Ten turns of a steel worm must give one turn of this wheel, at 150 N m and 300 rpm, reversing, in hot oil. The worm has three right-hand starts, axial module 3, 20° flanks and a pitch diameter of 30 mm, with 36 mm over the tips and 22.5 mm at the root. It is hardened and polished, and its axis crosses 60 mm from the wheel's.

The shaft is 50.09 mm where the wheel sits, with a key 14 mm wide and 36 mm long that stands 3.5 mm above a 50 mm circle. A collar and a loose ring, 40 mm apart, hold the wheel endways. The mounted wheel enters the housing through a 100 mm bore. We have no worm hob. 1,500 wheels a year are needed.

Sliding against hard steel calls for bronze. Thirty teeth answer three starts, for a pitch diameter of 90 mm. I turn the blank from cast tube to 99 mm, which just passes the 100 mm bore, and throat it to 96 mm so that the teeth wrap round the worm.

Without a hob, each gap is milled with a ball cutter to the shape that the worm sweeps, indexed from the finished bore. It takes long, but the flanks then touch along lines; a plain slanted slot would touch at points and wear. The backlash cut in is 0.06 mm.

The rim is 22 mm wide and the hub 40 mm, filling the space between collar and ring. The 50 mm bore is 0.09 mm tight on the shaft. If the key had to work alone, it would see 6,000 N / (22 × 3.5 mm²) = 78 MPa. The keyway is 0.3 mm deeper than the key.

CAD program (FreeCAD, mm):

```python
"""Worm wheel."""

import math
import FreeCAD as App
import Part
from FreeCAD import Vector


def tan(degrees):
    return math.tan(math.radians(degrees))


CENTRE_DISTANCE = 60
PRESSURE_ANGLE = 20
EDGE = 0.5  # lead-in and broken edge
KEY = (14, 9, 36)  # DIN 6885 A
KEY_IN_HUB = 3.8
STARTS, WHEEL_TEETH, WHEEL_MODULE = 3, 30, 3  # axial module
LEAD = STARTS * math.pi * WHEEL_MODULE
WHEEL_PITCH_D = WHEEL_TEETH * WHEEL_MODULE
WORM_PITCH_D = 2 * CENTRE_DISTANCE - WHEEL_PITCH_D
THROAT_R = WORM_PITCH_D / 2 - WHEEL_MODULE  # the wheel's tips, about the worm's axis
GAP_R = WORM_PITCH_D / 2 + 1.3 * WHEEL_MODULE  # the wheel's roots, about the worm's axis
WHEEL_D, WHEEL_WIDTH, WHEEL_BACKLASH = WHEEL_PITCH_D + 3 * WHEEL_MODULE, 22, 0.06
WHEEL_HUB_D = 72
WHEEL_HUB_WIDTH = 40
WHEEL_BORE = 50
WHEEL_SIDE = [(WHEEL_D, WHEEL_WIDTH / 2, 1.5), (WHEEL_HUB_D, WHEEL_WIDTH / 2, -1), (WHEEL_HUB_D, WHEEL_HUB_WIDTH / 2, EDGE)]


def half_section(corners):
    """Half the section of a turned shape, with its chamfers and radii."""
    points = [Vector(d / 2, 0, z) for d, z, size in corners]
    edges = []
    for i, corner in enumerate(points):
        following = (i + 1) % len(points)
        size = corners[i][2]
        back = (points[i - 1] - corner).normalize()
        ahead = (points[following] - corner).normalize()
        start, end = corner + back * abs(size), corner + ahead * abs(size)
        if size > 0:
            edges.append(Part.LineSegment(start, end).toShape())
        else:
            inward = back + ahead
            centre = corner + inward * -size
            middle = centre + inward.normalize() * size
            edges.append(Part.Arc(start, middle, end).toShape())
        edges.append(Part.LineSegment(end, points[following] - ahead * abs(corners[following][2])).toShape())
    return Part.Face(Part.Wire(edges))


def half_thread(r):
    """Half the axial thickness, at r from the worm's axis, of the thread that the wheel's gaps make room for: with backlash, and a full round over its tip."""
    def straight(at):
        return (math.pi * WHEEL_MODULE / 2 + WHEEL_BACKLASH) / 2 - (at - WORM_PITCH_D / 2) * tan(PRESSURE_ANGLE)

    round_r = straight(GAP_R) / tan(45 - PRESSURE_ANGLE / 2)
    over = r - (GAP_R - round_r)
    return math.sqrt(max(round_r ** 2 - over ** 2, 0)) if over > round_r * math.sin(math.radians(PRESSURE_ANGLE)) else straight(r)


def gap_outline(z, steps=14):
    """A gap of the wheel on +x, in the plane z: what the worm's section in that plane sweeps as it rolls on the pitch circle."""
    deepest = math.sqrt(GAP_R ** 2 - z ** 2)
    root, points = CENTRE_DISTANCE - deepest, []
    for k in range(-steps, steps + 1):
        side, r, reach = math.copysign(1, k), root + (WHEEL_D / 2 + 0.5 - root) * (k / steps) ** 2, []
        widest = math.acos(root / r)
        for swing in (widest * n / 200 for n in range(-200, 201)):
            x = CENTRE_DISTANCE - r * math.cos(swing)
            flank = LEAD * math.atan2(z, x) / (2 * math.pi) + side * half_thread(math.hypot(x, z))
            reach.append(side * (swing + (flank - r * math.sin(swing)) / (WHEEL_PITCH_D / 2)))
        points.append(Vector(r * math.cos(side * max(reach)), r * math.sin(side * max(reach)), z))
    return points


GAP_PLANES = [(WHEEL_WIDTH / 2 + 1) * k / 6 for k in range(-6, 7)]

lower = [(d, -z, corner) for d, z, corner in reversed(WHEEL_SIDE)]
bore = [(WHEEL_BORE, WHEEL_HUB_WIDTH / 2, EDGE), (WHEEL_BORE, -WHEEL_HUB_WIDTH / 2, EDGE)]

outlines = []
for z in GAP_PLANES:
    points = gap_outline(z)
    curve = Part.BSplineCurve()
    curve.interpolate(Points=points, Parameters=[float(n) for n in range(len(points))])
    outlines.append(Part.Wire([curve.toShape(), Part.LineSegment(points[-1], points[0]).toShape()]))
gap = Part.makeLoft(outlines, True, False, False, 8)

axis = Vector(0, 0, 1)
wheel = half_section(lower + WHEEL_SIDE + bore).revolve(Vector(0, 0, 0), axis, 360)
# the throat's seam lies in a gap, so that no tooth tip is split
throat = Part.makeTorus(CENTRE_DISTANCE, THROAT_R).rotated(Vector(0, 0, 0), axis, 180 / WHEEL_TEETH)
wheel = wheel.cut(throat)
wheel = wheel.cut([gap.rotated(Vector(0, 0, 0), axis, (180 + 360 * n) / WHEEL_TEETH) for n in range(WHEEL_TEETH)])
keyway = Part.makeBox(WHEEL_BORE / 2 + KEY_IN_HUB, KEY[0], 2 * WHEEL_HUB_WIDTH, Vector(0, -KEY[0] / 2, -WHEEL_HUB_WIDTH))
wheel = wheel.cut(keyway)

result = wheel
Part.show(result)
```
